We need one half of the guard round the cable loop at the foot of a large robot. A 66 mm conduit rolls and rubs inside it as the robot turns 185° each way, and trucks and tools knock it from outside.

Datum: the robot's vertical axis at floor level, with angles counted from the rear.
- The base has a round ledge at z = 170. Above it stands a rim of radius 423, up to z = 198, with M6 threads at z = 184 and at 37, 45, 86, 130 and 174°.
- A cast connector block interrupts the rim from 0 to 33° and rises to z = 440.
- The turning column's underside is at z = 572.
- The other half of the guard covers 180 to 360°.
- A cover strip goes on outside at 37 and 45°, under the same screws.

500 a year.

The guard has to be smooth inside for the conduit and stiff enough for knocks. I take 3 mm DC01 sheet, cut flat by laser with all its holes and then rolled to an inner radius of 423 mm, so that it lies against the rim. Powder coating protects it. The edges are brushed before rolling.

The sheet stands on the ledge at z = 170 and ends at 564, which leaves 8 mm under the turning column. From the rear seam to 34° its lower edge steps up to z = 444, so it passes 4 mm above the connector block.

Alone, the sheet is too weak for knocks above that block. The tongue there is 120 mm high and hangs free for 236 mm, measured square to a push at the seam. Its section modulus is 120 × 3² / 6 = 180 mm³, so with a yield point of about 200 N/mm² it bends for good at 180 × 200 / 236, or about 150 N. I therefore join the two halves at the rear seam, so that both tongues stand as one arch. This half has two M5 threads for that, 20 mm from its rear end, at z = 474 and 534. Their 4.2 mm holes are cut with the rest, tapped after rolling and plugged for the powder coating.

I ask the designer of the other half for the same two threads, and for a 3 mm steel strap outside, rolled to 426 mm, 80 mm wide and 100 mm high. Two M5x6 button-head screws hold it to each half, in 6.5 mm holes that allow for errors at the seam. Strap and sheet are 6 mm together, so the screws end flush inside. The strap is now the weakest section, at 100 × 3² / 6 = 150 mm³. Even reckoned as a straight beam of 2 × 236 = 472 mm, held at both ends, the joined tongues bear 8 × 150 × 200 / 472, or about 510 N at the seam, over three times as much as one alone.

Each end stops 0.2° short of the half circle. That is 1.5 mm here, and leaves a 3 mm seam if the other half does the same. The five holes along the rim are 7 mm for M6 screws, which allows for small errors in rolling.

CAD program (CadQuery, mm):

```python
"""Far band."""

import math
import cadquery as cq


def polar(r, degrees):
    return r * math.cos(math.radians(degrees)), r * math.sin(math.radians(degrees))


def radial(r, degrees, z):
    return cq.Plane(origin=(*polar(r, degrees), z), xDir=(0, 0, 1), normal=(*polar(1, degrees), 0))


BASE_LEDGE = 170

# the A1 cable loop bears on it
BAND_R = 423
BAND_T = 3
BAND_TOP = 564
BAND_GAP = 0.2
BAND_NOTCH = 34
BAND_NOTCH_Z = 444
BAND_SCREW_Z = 184
BAND_SCREWS = (37, 45, 86, 130, 174)

# M5 threads for the strap that joins both halves at the rear
SEAM_ANGLE = 2.9
SEAM_SCREW_Z = (474, 534)


def drill(d, degrees, z):
    """A cutter through the band; threads are plain, at their major diameter."""
    return cq.Workplane(radial(BAND_R - BAND_T, degrees, z)).circle(d / 2).extrude(3 * BAND_T)


def rolled(r, t, start, end, bottom, top):
    return (
        cq.Workplane("XZ")
        .moveTo(r, bottom)
        .rect(t, top - bottom, centered=False)
        .revolve(end - start, (0, 0, 0), (0, 1, 0))
        .rotate((0, 0, 0), (0, 0, 1), start)
    )


sheet = rolled(BAND_R, BAND_T, BAND_GAP, 180 - BAND_GAP, BAND_NOTCH_Z, BAND_TOP).union(
    rolled(BAND_R, BAND_T, BAND_NOTCH, 180 - BAND_GAP, BASE_LEDGE, BAND_TOP)
)
for a in BAND_SCREWS:
    sheet = sheet.cut(drill(7, a, BAND_SCREW_Z))
for z in SEAM_SCREW_Z:
    sheet = sheet.cut(drill(5, SEAM_ANGLE, z))

result = sheet
```
